High voltage and a strong magnet sit behind the cover of this vacuum gauge, and a yellow warning triangle has to say so on each side of its cable socket. The place is a recess 0.25 mm deep in a surface of 37.6 mm radius that leans back by 2°. From its lower edge as datum the recess is 14 mm high, 41.2 mm wide at the bottom and 28.2 mm at the top; a 16 mm wide window fills its middle from 3.5 mm up, with a 6.6 mm notch below. It gets wiped and handled, and 6,000 are needed a year.

The sign has to be as large as the space beside the window allows, and must not peel. I die cut it from self-adhesive polyester, which takes wiping and bends to the cover's curve by hand.

An equilateral triangle with 14.4 mm sides stands about 12 mm high, inside the recess's 14. Its widest part lies low, where one corner can reach under the window beside the notch, and its sloping side follows the recess's own edge.

The corners are rounded to 0.5 mm, since a sharp corner lifts first. At 0.2 mm thick it lies 0.05 mm below the surface around it, so a hand that turns the cover doesn't catch its edge. The symbol is still to be printed on it.

CAD program (CadQuery, mm):

```python
"""Warning label."""

from math import radians, sqrt, tan
import cadquery as cq

WALL = 2
DRAFT = 0.6
CAP_D = 79
CAP_DRAFT = 2
LATCH_Z = 46
LABEL_T = 0.2
LABEL_RECESS = 0.25
WARNING_SIDE = 14.4
WARNING_ROUND = 0.5


def lean(length, angle=DRAFT):
    return length * tan(radians(angle))


def cap_r(z):
    return CAP_D / 2 - lean(z, CAP_DRAFT)


WARNING_R = cap_r(LATCH_Z) - LABEL_RECESS

ring = (
    cq.Workplane("XY", origin=(0, WARNING_R, -1))
    .circle(WARNING_R + LABEL_T)
    .circle(WARNING_R)
    .extrude(WARNING_SIDE)
)

label = (
    cq.Workplane("XZ")
    .polyline([
        (-WARNING_SIDE / 2, 0),
        (WARNING_SIDE / 2, 0),
        (0, WARNING_SIDE * sqrt(3) / 2),
    ])
    .close()
    .extrude(WALL, both=True)
    .edges("|Y")
    .fillet(WARNING_ROUND)
    .intersect(ring)
)

result = label
```
